A robot charges through two contacts on its roof, one each side of a central pin. An overhead head presses on them and passes 60 A at 48 V. This note is for the contact itself: 2,000 a year, two to a robot.

Take the pin's axis as the origin. The contact lies on a plastic pad whose flat top measures 268 (X) × 192 mm (Y), with its corners cut off by 32 mm. The pin is 23 mm thick, bare and joined to the frame; keep live metal at least 25 mm from it. The opposite contact fills the other half of X, and at least 6 mm must separate the two.

On the +X side the pad has 6.6 mm holes at (60, ±65) for holding the contact down, and a 12.6 mm hole at (32, -68). Through that one comes a copper post with a 7.9 mm spigot, which takes the current away. On the -X side the holes are mirrored. Dry, dusty hall; the head lands many times a day.

Sixty amps and repeated landings ask for a broad, flat plate of good conductor. I use 2 mm copper, laser-cut, and nickel-plated against tarnish after the post is brazed in.

The plate is 125 × 184 mm. It starts 4 mm from the centreline, so two plates stand 8 mm apart, and it ends 4 to 5 mm inside the pad's flat top. Its outer corners are cut by 30 mm to follow the pad. A 45 mm radius round the pin leaves 33.5 mm to the pin's surface.

Two 6 mm holes at (60, ±65) take pressed-in studs, so no screw head stands in the contact face. The 8 mm hole at (32, -68) takes the post's spigot. The joint round it is π × 8 × 2 = 50 mm², or 1.2 A/mm².

Because the plate is flat and has no countersinks, the same piece turned over serves the other side.

The part in OpenSCAD (millimetres):

```openscad
// Charge contact.

$fn = 192;

PAD_CORNER = 45;
CONTACT_SIZE = [125, 184, 2];
CONTACT_GAP = 4;
CONTACT_RING = 45;
CONTACT_STUDS = [[60, -65], [60, 65]];
CONTACT_POST_AT = [32, -68];
CONTACT_SPIGOT = 8;

width = CONTACT_SIZE[0];
length = CONTACT_SIZE[1];
t = CONTACT_SIZE[2];
cut = PAD_CORNER - 15;
side = CONTACT_GAP + width;

inner_r = 3;
outer_r = 5;
reach = outer_r * tan(22.5);  // from a cut corner to the start of its arc

module outline() {
    hull()
        for (s = [-1, 1]) {
            translate([CONTACT_GAP + inner_r, s * (length / 2 - inner_r)])
                circle(inner_r);
            translate([side - cut - reach, s * (length / 2 - outer_r)])
                circle(outer_r);
            translate([side - outer_r, s * (length / 2 - cut - reach)])
                circle(outer_r);
        }
}

module bore(points, d) {
    for (p = points)
        translate(p)
            circle(d = d);
}

linear_extrude(t)
    difference() {
        outline();
        bore([[0, 0]], 2 * CONTACT_RING);
        bore(CONTACT_STUDS, 6);
        bore([CONTACT_POST_AT], CONTACT_SPIGOT);
    }
```
